Each arm carries one motor of a quadcopter and must be replaceable alone. One shape has to serve all four corners. 2,400 a year.

For the front right corner, from the craft's centre, x right and y to the nose, in mm:
- The motor axis is at (85, 85). The motor has four M3 screws on a 16 circle, at 45 degrees to the arm. A 3.8 screw head on its axis stands 0.4 below its mounting face.
- Two plates clamp the root out to 40 from the centre, with M3 screws at (13, 5.8) and (23, 23).
- An M3 post screw at (12.5, 28.5) stays in place when the arm is changed.
- A centre piece has its face at x = 8.4, with a tab from y = 12.1 to 17.9 reaching x = 11.4. The next arm's edge is at y = -0.05.
- Three 1.7 mm wires lie on top and an antenna underneath.

The motor lifts with 15 N; a hard landing gives 20 N. No carbon fibre.

Bending at the neck, just outside the clamp, sets the section. The arm is 14.8 mm wide there and 5 mm thick, so a landing gives 20 N x 75 mm / 62 mm³, about 24 MPa. Phenolic laminate takes about 100 MPa and doesn't screen the antenna. It is routed with its fibres along the arm, which tapers to 13 mm near the motor.

The notch for the tab and the 3.3 mm slot for the post screw both open toward the centreline. With its own two screws out and the post screw slackened, the arm slides away sideways past both. The root has 0.1 mm of play against the centre piece and against its neighbour.

Both faces are alike, so the arm can be turned over for the other hand. Both also have a 0.4 mm chamfer, so no edge cuts a wire whichever way up it lies. A 6.5 mm hole on the motor's axis clears the screw head.

The cost is flex: about 2.5 mm at the motor under full thrust.

The part in CadQuery (millimetres):

```python
"""Arm. Along x from the middle of the frame. Turned over, it serves the other hand."""

import math
import cadquery as cq

MOTOR_XY = 85  # true X, 240 from motor to motor across the middle
ARM_ANGLE = 45
ARM_LENGTH = math.hypot(MOTOR_XY, MOTOR_XY)
ARM_T = 5
M3_HOLE = 3.1
ROOT_SCREW = (13, 5.8)
LOBE_SCREW = (23, 23)
POST = (12.5, 28.5)
WAIST = [(21.7, 11.5, 9), (33, 22.8, 7), (24.6, 32.6, 7)]  # edge of the lower clamping plate round one root, as corners (x, y, radius); the arm uses only the first
ARM_ROOT_AT = 45
ARM_ROOT_W = 14.8
ARM_NECK_W = 13
ARM_CHAMFER = 0.4
ROOT_X, ROOT_PLAY = 8.5, 0.1  # inner edge of a root, and its play against key and neighbour
ROOT_EAR = [(17.5, 31.2, 3), (15, 32.5, 3), (ROOT_X, 32.5, 1)]
POST_SLOT_W = 3.3  # open slot for the standoff screw
NOTCH_Y, NOTCH_W, NOTCH_DEPTH, NOTCH_R = 15, 6, 3, 1.5  # for a tab of the key; it leaves 11 of the root
ARM_PAD = [(-12, ARM_NECK_W / 2, 1.8), (-11.5, 12, 2.5), (0, 13.8, 20), (13.5, 16.5, 5), (17.2, 0, 12)]  # about the motor's axis
MOTOR_PCD, MOTOR_RELIEF = 16, 6.5


def outline(corners):
    """The closed wire round corners (x, y, radius)."""
    shape = cq.Workplane("XY")
    for i, (x, y, r) in enumerate(corners):
        corner = cq.Vector(x, y, 0)
        back = (cq.Vector(*corners[i - 1][:2], 0) - corner).normalized()
        ahead = (cq.Vector(*corners[(i + 1) % len(corners)][:2], 0) - corner).normalized()
        half = back.getAngle(ahead) / 2
        start = corner + back * (r / math.tan(half))
        middle = corner + (back + ahead).normalized() * (r / math.sin(half) - r)
        end = corner + ahead * (r / math.tan(half))
        shape = shape.lineTo(start.x, start.y) if i else shape.moveTo(start.x, start.y)
        shape = shape.threePointArc((middle.x, middle.y), (end.x, end.y))
    return shape.close()


def both_flanks(half):
    return half + [(x, -y, r) for x, y, r in half[::-1] if y]


def along_arm(x, y):
    """A point of the front right quarter of the frame, along and across its arm."""
    c, s = math.cos(math.radians(ARM_ANGLE)), math.sin(math.radians(ARM_ANGLE))
    return x * c + y * s, y * c - x * s


def arm_pad():
    return [(ARM_LENGTH + x, y, r) for x, y, r in both_flanks(ARM_PAD)]


waist_x, waist_y, waist_r = WAIST[0]
root = [*ROOT_EAR, (ROOT_X, ROOT_PLAY / 2, 1), (waist_x, ROOT_PLAY / 2, 1), (waist_x, waist_y - 0.7, waist_r)]
frame = cq.Plane(origin=(0, 0, 0), xDir=(*along_arm(1, 0), 0), normal=(0, 0, 1))  # the frame's own x and y

post_slot = (
    cq.Workplane(frame)
    .center(POST[0] / 2, POST[1])
    .slot2D(POST[0] + POST_SLOT_W, POST_SLOT_W)
    .extrude(ARM_T, both=True)
)
notch = (
    cq.Workplane(frame)
    .center(ROOT_X, NOTCH_Y)
    .rect(2 * NOTCH_DEPTH, NOTCH_W)
    .extrude(ARM_T, both=True)
    .edges("|Z")
    .fillet(NOTCH_R)
)
root_holes = (
    cq.Workplane(frame)
    .pushPoints([ROOT_SCREW, LOBE_SCREW])
    .circle(M3_HOLE / 2)
    .extrude(ARM_T, both=True)
)
motor = cq.Workplane("XY", origin=(ARM_LENGTH, 0, 0))
motor_relief = motor.circle(MOTOR_RELIEF / 2).extrude(ARM_T, both=True)
motor_holes = (
    cq.Workplane("XY", origin=(ARM_LENGTH, 0, 0))
    .polarArray(MOTOR_PCD / 2, 45, 360, 4)
    .circle(M3_HOLE / 2)
    .extrude(ARM_T, both=True)
)

arm = (
    outline([(ARM_ROOT_AT, ARM_ROOT_W / 2, 30), *[(*along_arm(x, y), r) for x, y, r in root], *arm_pad()[::-1]])
    .extrude(ARM_T / 2, both=True)
    .cut(post_slot)
    .cut(notch)
    .faces("|Z")
    .edges()
    .chamfer(ARM_CHAMFER)
    .cut(root_holes)
    .cut(motor_relief)
    .cut(motor_holes)
)

result = arm
```
